- Function: hold a bearing's split outer race in a robot's wrist housing, and hold the seal that keeps grease in and solvent out.
- Datum: the housing's end face, 150 mm in diameter, with six M4 threads, 8 mm deep, on a 139 mm circle.
- The race is 126 mm outside and 120 mm inside, and stands 2 mm proud. The face heights vary by 0.1 mm; the race must always be the part that is squeezed.
- The inner race, 116 mm outside, turns.
- Seal: 116 × 126 × 6 mm. Its lip runs on a sleeve that reaches from 3 to 12 mm.
- The next housing turns from 12 mm outward.
- A 4 mm gauge pin enters from the side, midway between two screws, 5.5 mm from the datum.
- Tilting moment 165 N m. Paint booth, washed with solvent. 400 a year.

Race and seal want the same centre, so one turned ring holds both. It lies open to solvent and carries a bare seal seat, which is why I take stainless 303 and leave it unpainted.

The back is bored to 126 mm and slips over the proud race. A lip of 121 mm bore, 3 mm thick, presses on the race and stays 2.5 mm off the turning one. The ring stands 0.35 mm off the housing. With 0.1 mm of variation a gap always remains, so the screws squeeze the race and nothing else. Solvent could creep through that gap and along the race into the grease, so at assembly solvent-proof flange sealant fills it all round, between the race and the screws too.

Six M4 screws share the tilt: 4 × 165 / (6 × 0.139) = 790 N each, against about 4 kN of preload. Their heads are sunk 5.5 mm, clear of the housing that turns in front.

The seal seat opens outward. The ring ends at 11 mm, 1 mm short of the moving housing. A reamed side hole, 4 mm deep, takes the gauge pin.

The part in CadQuery (millimetres):

```python
"""Bend retainer. z points outward from the point where two wrist axes meet; the housing's end face, the brief's datum, lies at z = 72."""

import math
import cadquery as cq

CLEARANCE = 4.5  # M4
CAP_HEAD = 7  # ISO 4762: head
LEAD_IN = 0.5

ROLLER_OUTSIDE, ROLLER_WIDTH = 126, 8  # slim crossed roller bearing
SEAL_OUTSIDE, SEAL_WIDTH = 126, 6
BEND_AT = 66  # where the bearing begins
BEND_END = BEND_AT + ROLLER_WIDTH
BEND_FLANGE = 150
BEND_SEAM = 72
RETAINER_TO = 83
RETAINER_GAP = 0.35  # the retainer stands off the housing, so that its screws squeeze the race
RETAINER_FROM = BEND_SEAM + RETAINER_GAP
SEAL_FLOOR = RETAINER_TO - SEAL_WIDTH

retainer = (
    cq.Workplane("XZ")
    .polyline([
        (BEND_FLANGE / 2, RETAINER_FROM),
        (BEND_FLANGE / 2, RETAINER_TO),
        (SEAL_OUTSIDE / 2, RETAINER_TO),
        (SEAL_OUTSIDE / 2, SEAL_FLOOR),
        (121 / 2, SEAL_FLOOR),
        (121 / 2, BEND_END),
        (ROLLER_OUTSIDE / 2, BEND_END),
        (ROLLER_OUTSIDE / 2, RETAINER_FROM),
    ])
    .close()
    .revolve(360, (0, 0, 0), (0, 1, 0))
)

# a chamfer on each square outside edge
retainer = retainer.faces("<Z or >Z").edges().chamfer(LEAD_IN)
retainer = retainer.edges("%CIRCLE").edges(cq.selectors.RadiusNthSelector(0)).chamfer(LEAD_IN)

retainer = (
    retainer.faces(">Z")
    .workplane(origin=(0, 0, RETAINER_TO))
    .polarArray(139 / 2, 30, 360, 6)
    .cboreHole(CLEARANCE, CAP_HEAD + 0.5, 5.5)
)

# One on each side of each joint: a gauge with two pins enters both when the axis stands at zero
angle = math.radians(120)
outward = cq.Vector(math.cos(angle), math.sin(angle), 0)
datum = (
    cq.Workplane(cq.Plane(
        origin=outward * (BEND_FLANGE / 2) + cq.Vector(0, 0, (BEND_SEAM + RETAINER_TO) / 2),
        xDir=(0, 0, 1),
        normal=outward,
    ))
    .circle(4 / 2)
    .extrude(-4)
)

result = retainer.cut(datum)
```
